A washdown servo motor needs a front end that bolts to the machine and carries the main shaft bearing. Measured rearward from the mounting face, the motor's tube begins at 13 mm, with a 102 mm register and four M5 threads on a 121 mm circle, the first 33.75° above the horizontal on the right, seen from the rear, and the others every 90°. A 3 mm dowel stands 4 mm out of the tube's face, 51.5 mm to the left of the axis and 23.5 mm above it in the same view. The bearing, 25 × 52 × 15 mm, lies from 9 to 24 mm; a plate behind clamps its outer ring with four M3 screws on a 60 mm circle.

A 42 × 7 mm lip seal sits ahead of the bearing, round the 25 mm shaft. The machine has a 114.3 mm pilot bore and 3/8-16 UNC bolts on a 149.2 mm circle; it leaves 3 mm of depth for a pilot and a 140 mm square for the flange. The bearing brings 530 N radially and 350 N forward. Hexavalent chromium is barred. Yearly need: 1,000.

I profile 6061-T6 plate to a 127 mm square, because a round flange with the same metal outside the bolts would be about 171 mm across and break the room limit. Both sides are then turned, and the piece gets a trivalent passivation.

The pilot is 114.27 mm and 3 mm high. The M5 heads sink 5.7 mm, so they lie below the mounting face; their recesses nick the pilot's rim in four places.

The bearing sits in a 74 mm hub. The 350 N goes into a shoulder relieved to 45 mm, which touches the outer ring only. The hub ends at 23.8 mm, 0.2 mm short of the bearing, so the clamp plate always lands on the ring. The seal's seat is 7.3 mm deep.

A 101.94 mm spigot centres the tube. Its groove squeezes a 2 mm O-ring by a quarter, and the M5 holes lie outside that ring.

CAD program (CadQuery, mm):

```python
"""Front flange. Z runs rearward from the mounting face, Y is up and X is to the right as seen from the rear."""

import math
import cadquery as cq

LEAD = 0.5  # lead-in chamfer of seats and spigots
EDGE = 0.3  # broken edge
FLANGE, FLANGE_T, FLANGE_R = 127, 13, 10
PILOT_D, PILOT_H = 114.27, 3
BOLT_CIRCLE = 149.2
BOLT_D = 9.525
SCREW_CIRCLE, SCREW_ANGLE = 121, 33.75
SCREW_HOLE = 5.5
SCREW_BORE = 9.5
SCREW_SINK = 5.7
SEAL_D = 42
SEAL_DEPTH = 7.3
THROAT_D, RELIEF_D, RELIEF_L = 38, 45, 1  # the shoulder touches the outer ring only
HUB_D = 74
SPIGOT_L, SPIGOT_PLAY = 7, 0.06
CORD_GROOVE_W = 2.7
CORD_GROOVE_DEPTH = 1.5
CORD_LAND = 2.3
DOWEL_AT = (51.5, 23.5)
DOWEL_L = 10
DOWEL_IN = 6
DOWEL_HOLE = 3.2
FRONT_DOWEL_AT = (-DOWEL_AT[0], DOWEL_AT[1])
FRONT_REGISTER = 102
DOWEL_ROOM = DOWEL_L - DOWEL_IN + 1
FRONT_BEARING, FRONT_BEARING_Z = (25, 52, 15), 9  # 6205, clamped by the retainer
RETAINER_CIRCLE = 60
RING_PROUD = 0.2
FRONT_SHOULDER_Z = FRONT_BEARING_Z + FRONT_BEARING[2]
HUB_END_Z = FRONT_SHOULDER_Z - RING_PROUD
SMALL_D = 3
SMALL_PITCH = 0.5
SMALL_DEPTH = 8


def polar(radius, angle):
    return radius * math.cos(math.radians(angle)), radius * math.sin(math.radians(angle))


BOLTS = [polar(BOLT_CIRCLE / 2, 45 + 90 * i) for i in range(4)]
FLANGE_SCREWS = [polar(SCREW_CIRCLE / 2, SCREW_ANGLE + 90 * i) for i in range(4)]
RETAINER_SCREWS = [polar(RETAINER_CIRCLE / 2, 45 + 90 * i) for i in range(4)]


def turned(points):
    """A solid of revolution about Z from (radius, height) points."""
    return cq.Workplane("XZ").polyline(points).close().revolve(360, (0, 0), (0, 1))


def blind_holes(body, at, face, d, depth, pitch=0):
    """Chamfered holes going down from the face at that height. A tapped one is drilled three pitches deeper."""
    core, floor = d - pitch, depth + 3 * pitch
    points = [(0, 0), (d / 2 + EDGE, 0), (d / 2, -EDGE), (d / 2, -depth)]
    if pitch:
        points += [(core / 2, -depth), (core / 2, -floor)]
    points.append((0, -floor - 0.18 * core))
    drill = turned(points)
    for x, y in at:
        body = body.cut(drill.translate((x, y, face)))
    return body


plate = (
    cq.Workplane("XY")
    .rect(FLANGE, FLANGE)
    .extrude(FLANGE_T)
    .edges("|Z")
    .fillet(FLANGE_R)
    .faces("|Z")
    .edges()
    .chamfer(EDGE)
)

# pilot, spigot with its O-ring groove, and hub
pilot_r, hub_r = PILOT_D / 2, HUB_D / 2
spigot_r = (FRONT_REGISTER - SPIGOT_PLAY) / 2
groove_r = FRONT_REGISTER / 2 - CORD_GROOVE_DEPTH
groove_z = FLANGE_T + CORD_LAND
spigot_end = FLANGE_T + SPIGOT_L
bosses = turned([
    (0, -PILOT_H),
    (pilot_r - LEAD, -PILOT_H),
    (pilot_r, -PILOT_H + LEAD),
    (pilot_r, 0),
    (spigot_r, 0),
    (spigot_r, groove_z),
    (groove_r, groove_z),
    (groove_r, groove_z + CORD_GROOVE_W),
    (spigot_r, groove_z + CORD_GROOVE_W),
    (spigot_r, spigot_end - LEAD),
    (spigot_r - LEAD, spigot_end),
    (hub_r, spigot_end),
    (hub_r, HUB_END_Z - LEAD),
    (hub_r - LEAD, HUB_END_Z),
    (0, HUB_END_Z),
])

# seal seat, throat, relief and bearing seat
seal_floor, bearing_d = SEAL_DEPTH - PILOT_H, FRONT_BEARING[1]
bore = turned([
    (0, -PILOT_H),
    (SEAL_D / 2 + EDGE, -PILOT_H),
    (SEAL_D / 2, -PILOT_H + EDGE),
    (SEAL_D / 2, seal_floor),
    (THROAT_D / 2, seal_floor),
    (THROAT_D / 2, FRONT_BEARING_Z - RELIEF_L),
    (RELIEF_D / 2, FRONT_BEARING_Z - RELIEF_L),
    (RELIEF_D / 2, FRONT_BEARING_Z),
    (bearing_d / 2, FRONT_BEARING_Z),
    (bearing_d / 2, HUB_END_Z - LEAD),
    (bearing_d / 2 + LEAD, HUB_END_Z),
    (0, HUB_END_Z),
])

flange = (
    plate.union(bosses)
    .cut(bore)
    .copyWorkplane(cq.Workplane("YX"))
    .pushPoints(BOLTS)
    .cskHole(BOLT_D, BOLT_D + 2 * EDGE, 90)
    .copyWorkplane(cq.Workplane("XY", origin=(0, 0, -PILOT_H)))
    .pushPoints(FLANGE_SCREWS)
    .circle(SCREW_HOLE / 2)
    .cutThruAll()
    .copyWorkplane(cq.Workplane("XY", origin=(0, 0, -PILOT_H)))
    .pushPoints(FLANGE_SCREWS)
    .circle(SCREW_BORE / 2)
    .cutBlind(PILOT_H + SCREW_SINK)
)
flange = blind_holes(flange, [FRONT_DOWEL_AT], FLANGE_T, DOWEL_HOLE, DOWEL_ROOM)
flange = blind_holes(flange, RETAINER_SCREWS, HUB_END_Z, SMALL_D, SMALL_DEPTH, SMALL_PITCH)

result = flange
```
